Behind a servo motor's frame, one housing carries the rear bearing, the brake and the connector box. Front joint face z = 0; rear joint face z = 26; y up, angles from +x.

- Frame spigot: 123 diameter, 5 long, O-ring sealed. M5 screws pass at radius 68, from 30° every 90°, and at 150° and 330°.
- Bearing 47 outside, z = 5 to 19, free to slide, with a wave washer in 1.5 mm behind it. 288 N radial, 150 N axial.
- Brake body 107.9 diameter, seated at z = 23.5; three M4 on a 97 circle from 40°; 13 N m.
- Brake cover: 123 bore, 5.5 deep, O-ring sealed.
- Winding board: radius 37 to 55, up to z = 12; its socket, from 95° to 116°, reaches radius 60 and z = 17.5.
- Connector box on a face at y = 68.5: four M3, 44 x 16 apart, centred at x = -13.5, z = 13. Four leads pass in a 28 x 14 opening.
- One M4 earth screw inside.
- Coolant spray; 20,000 a year.

Hub, ribs, bosses and a side opening in one closed shape point to die casting, in A380. A slide forms the lead window. Both ends are turned: the front register lines up the shaft's bearings, and the rear one the brake cover.

A 3.5 mm floor divides the housing between the windings and the brake. The bearing hub rises forwards from it inside the ring-shaped board, with a wall of 4.5 mm. Its bore is 47.02 mm, so the outer ring can slide against the washer.

The brake drops 2.5 mm into a 108 mm seat, which centres it. Its screws enter bosses on the floor, each tied to the hub and the outer wall by a rib. Three more ribs lie between them.

The rear spigot carries an O-ring groove. The side pad is milled flat at 68.5 mm, and its M3 holes are blind, so they open no leak path. Pockets in the two lobe corners that no screw passes save metal.

The model, in CadQuery:

```python
"""Rear housing."""

import math
import cadquery as cq

STOCK = 0.6  # machining stock
CORE_DRAFT = 3
SKIN_DRAFT = 1  # on the long outer faces of the housings
LEAD = 0.5  # lead-in chamfer
JOINT_PLAY = 0.02  # on the diameter; the body's joints line up the bearings, and are fine-turned to H6 and h5
PITCH = {2.5: 0.45, 3: 0.5, 4: 0.7, 5: 0.8, 10: 1.25}
CLEAR = {2.5: 2.7, 3: 3.4, 4: 4.5, 5: 5.5}
CORD_ROOM = 1.2
CORD_SEAT = 2
SEAL_LEAD = 1.2
REAR_AT = 76
BRAKE_AT = 102
BODY_W, LOBE_W, SCALLOP_R, LOBE_EDGE_R = 128, 83, 15, 2
TIE_R, TIE_ANGLE = 68, 30
TIE_X, TIE_Y = TIE_R * math.cos(math.radians(TIE_ANGLE)), TIE_R * math.sin(math.radians(TIE_ANGLE))
TIES = [(TIE_X, TIE_Y), (-TIE_Y, TIE_X), (-TIE_X, -TIE_Y), (TIE_Y, -TIE_X)]
SHORT_TIES = [(TIE_X, -TIE_Y), (-TIE_X, TIE_Y)]
FREE_LOBES = [(TIE_Y, TIE_X), (-TIE_Y, -TIE_X)]  # the corners that no screw passes
JOINT_D, JOINT_L, JOINT_GROOVE = 123, 5, 1.4  # spigots between the body's sections
LOBE_CORE_D = 7
RIB_W, BOSS_D = 3, 8.5
REAR_BEARING, REAR_BEARING_AT = (20, 47, 14), 81  # 6204
REAR_L = BRAKE_AT - REAR_AT
REAR_FLOOR, YOKE_SEAT = 20, 23.5
REAR_HUB_D, REAR_HUB_FRONT, REAR_OPENING_D, WAVE_T = 56, 4, 39, 1.5
REAR_RIB_FRONT, SPIGOT_WALL = 15, 3
PAD_X, PAD_W, PAD_TOP = -13.5, 54, 68.5
PAD_SCREWS = (44, 16)
WINDOW = (28, 14, 4)
EARTH_R = 42
EARTH_ANGLE = 75
EARTH_SEAT = 18
YOKE_D = 108
BRAKE_CIRCLE, YOKE_SCREW_ANGLE = 97, 40


def polar(r, angle):
    return r * math.cos(math.radians(angle)), r * math.sin(math.radians(angle))


def circle_of(d, count, start):
    return [polar(d / 2, start + 360 * k / count) for k in range(count)]


def turned_by(points, angle):
    c, s = polar(1, angle)
    return [(x * c - y * s, x * s + y * c, *rest) for x, y, *rest in points]


def slope(length, angle):
    return length * math.tan(math.radians(angle))


def outline(points):
    """A closed outline; a point's third number, if any, is its corner's radius."""
    places = [p[:2] for p in points]
    sketch = cq.Sketch().polygon([*places, places[0]])
    for x, y, *radius in points:
        if radius:
            corner = cq.selectors.NearestToPointSelector((x, y, 0))
            sketch = sketch.reset().vertices(corner).fillet(radius[0])
    return sketch.reset()


def revolved(points):
    return cq.Workplane("XZ").placeSketch(outline(points)).revolve(360, (0, 0, 0), (0, 1, 0))


def pin(d, start, end, angle):
    """A round boss or core, d across at z = start and narrowing to z = end."""
    return revolved([(0, start), (d / 2, start), (d / 2 - slope(abs(end - start), angle), end), (0, end)])


def ring(inside, outside, start, end):
    return revolved([(inside / 2, start), (outside / 2, start), (outside / 2, end), (inside / 2, end)])


def lobes():
    """The body's section."""
    b, w = BODY_W / 2, LOBE_W / 2
    corner = [(b, w, LOBE_EDGE_R), (w, w, SCALLOP_R), (w, b, LOBE_EDGE_R)]
    return outline([p for k in range(4) for p in turned_by(corner, 90 * k)])


def rib(inside, outside, root, tip):
    """A radial rib along +x, narrowing from z = root down to z = tip."""
    width = RIB_W + 2 * slope(root - tip, CORE_DRAFT)
    return (
        cq.Workplane(cq.Plane(origin=(0, 0, root), xDir=(1, 0, 0), normal=(0, 0, -1)))
        .center((inside + outside) / 2, 0)
        .rect(outside - inside, width)
        .extrude(root - tip, taper=CORE_DRAFT)
    )


def inner_cut(path):
    """What lies between path and the axis."""
    return revolved([*path, (0, path[-1][1]), (0, path[0][1])])


def through(points, d):
    """Drills that pass the whole housing."""
    return cq.Workplane("XY", origin=(0, 0, -5)).pushPoints(points).circle(d / 2).extrude(REAR_L + JOINT_L + 10)


ROOM_R = JOINT_D / 2 - 0.4  # the castings' hollows at their mouths
LOBE_SWING_R = math.hypot(BODY_W, LOBE_W) / 2 + 1
REAR_SEAT_END = REAR_BEARING_AT + REAR_BEARING[2] + WAVE_T - REAR_AT
REAR_BORE = [
    (REAR_BEARING[1] / 2 + LEAD, REAR_HUB_FRONT),
    (REAR_BEARING[1] / 2 + 0.01, REAR_HUB_FRONT + LEAD),
    (REAR_BEARING[1] / 2 + 0.01, REAR_SEAT_END),
]
REAR_YOKE_SEAT = [(YOKE_D / 2 + LEAD, REAR_L), (YOKE_D / 2, REAR_L - LEAD), (YOKE_D / 2, YOKE_SEAT)]
YOKE_SCREWS = circle_of(BRAKE_CIRCLE, 3, YOKE_SCREW_ANGLE)
EARTH_SCREW = polar(EARTH_R, EARTH_ANGLE)
PAD_THREAD = 5


def rear_window():
    """The slide's core that opens the way for the leads."""
    w, h, r = WINDOW
    return (
        cq.Workplane("XZ", origin=(PAD_X, PAD_TOP + 2 * STOCK, REAR_L / 2))
        .placeSketch(cq.Sketch().rect(w, h).vertices().fillet(r).reset())
        .extrude(PAD_TOP + 9 - ROOM_R, taper=2)
    )


def rear_room():
    """Room for the coil ends and the connection board, round the bearing hub."""
    seat, hub = REAR_BEARING[1] / 2 - 0.4, REAR_HUB_D / 2
    return inner_cut([
        (ROOM_R, -STOCK), (ROOM_R - 0.8, REAR_FLOOR, 1.5), (hub + 0.7, REAR_FLOOR, 1.5), (hub, REAR_HUB_FRONT, 0.8), (seat, REAR_HUB_FRONT),
        (seat - 0.7, REAR_SEAT_END - STOCK, 1), (REAR_OPENING_D / 2 + 0.3, REAR_SEAT_END - STOCK), (REAR_OPENING_D / 2, YOKE_SEAT + STOCK)])


def rear_housing_casting():
    back, wall = REAR_L + JOINT_L + STOCK, JOINT_D / 2 - SPIGOT_WALL
    front = cq.Workplane("XY", origin=(0, 0, -STOCK))
    body = front.placeSketch(lobes()).extrude(REAR_L + 2 * STOCK, taper=SKIN_DRAFT)
    pad = cq.Sketch().rect(PAD_W, 2 * (PAD_TOP + STOCK + 0.3 - BODY_W / 2)).vertices().fillet(1).reset()
    body = body.union(
        cq.Workplane("XY", origin=(PAD_X, BODY_W / 2, -STOCK)).placeSketch(pad).extrude(REAR_L + 2 * STOCK, taper=SKIN_DRAFT)
    )
    body = body.union(pin(JOINT_D + 2.5 * STOCK, REAR_L, back, CORE_DRAFT))
    body = body.cut(rear_room())
    # Seat for the brake
    body = body.cut(inner_cut([(wall, back), (wall - 0.3, REAR_L, 1), (YOKE_D / 2 - 0.5, REAR_L), (YOKE_D / 2 - 0.7, YOKE_SEAT + STOCK)]))
    # Ribs, and bosses for the brake's screws and the earth screw
    spoke = rib(REAR_HUB_D / 2 - 1, ROOM_R + 0.5, REAR_FLOOR + 1, REAR_RIB_FRONT + 1)
    for angle in (YOKE_SCREW_ANGLE, YOKE_SCREW_ANGLE + 90):
        for k in range(3):
            body = body.union(spoke.rotate((0, 0, 0), (0, 0, 1), angle + 120 * k))
    for places, seat in ((YOKE_SCREWS, REAR_RIB_FRONT), ([EARTH_SCREW], EARTH_SEAT)):
        boss = pin(BOSS_D + 1, REAR_FLOOR + 1, seat, CORE_DRAFT)
        for x, y in places:
            body = body.union(boss.translate((x, y, 0)))
    body = body.cut(rear_window())
    # Pockets that lighten the lobes' corners
    for x, y in FREE_LOBES:
        body = body.cut(pin(LOBE_CORE_D, -STOCK, REAR_L - 3, 2.5).translate((x, y, 0)))
    return body


part = rear_housing_casting()

# Front face, and the bore that takes a body spigot
part = part.cut(ring(JOINT_D - 3, 2 * (LOBE_SWING_R + 7), -2, 0))
register_r, register_floor = JOINT_D / 2, JOINT_L + 0.5
part = part.cut(revolved([
    (register_r + LEAD, 0), (register_r, SEAL_LEAD), (register_r, register_floor),
    (register_r - 1.5, register_floor), (register_r - 1.5, 0)]))

# Turned spigot and the face round it, with the O-ring's groove
spigot_r, tip = (JOINT_D - JOINT_PLAY) / 2, REAR_L + JOINT_L
spigot_inside, spigot_outside = JOINT_D / 2 - SPIGOT_WALL - 1.5, LOBE_SWING_R + 4
part = part.cut(revolved([
    (spigot_inside, tip), (spigot_r - 0.3, tip), (spigot_r, tip - 0.6), (spigot_r, REAR_L),
    (spigot_outside, REAR_L), (spigot_outside, tip + 2), (spigot_inside, tip + 2)]))
part = part.cut(ring(JOINT_D - 2 * CORD_ROOM, JOINT_D + 1, REAR_L + JOINT_GROOVE, REAR_L + JOINT_GROOVE + CORD_SEAT))

# Seats for the bearing and the brake
part = part.cut(inner_cut(REAR_BORE))
part = part.cut(inner_cut(REAR_YOKE_SEAT))

# Pad face
part = part.cut(cq.Workplane("XY").box(BODY_W, BODY_W, BODY_W, centered=(True, False, True)).translate((0, PAD_TOP, 0)))

# Screw holes
part = part.cut(through(TIES + SHORT_TIES, CLEAR[5]))
part = part.cut(through(YOKE_SCREWS + [EARTH_SCREW], 4))
pad_face = cq.Workplane("XZ", origin=(PAD_X, PAD_TOP, REAR_L / 2))
part = part.cut(pad_face.rarray(*PAD_SCREWS, 2, 2).circle(3 / 2).extrude(PAD_THREAD))
part = part.cut(pad_face.rarray(*PAD_SCREWS, 2, 2).circle((3 - PITCH[3]) / 2).extrude(PAD_THREAD + 2 * PITCH[3]))

result = part
```
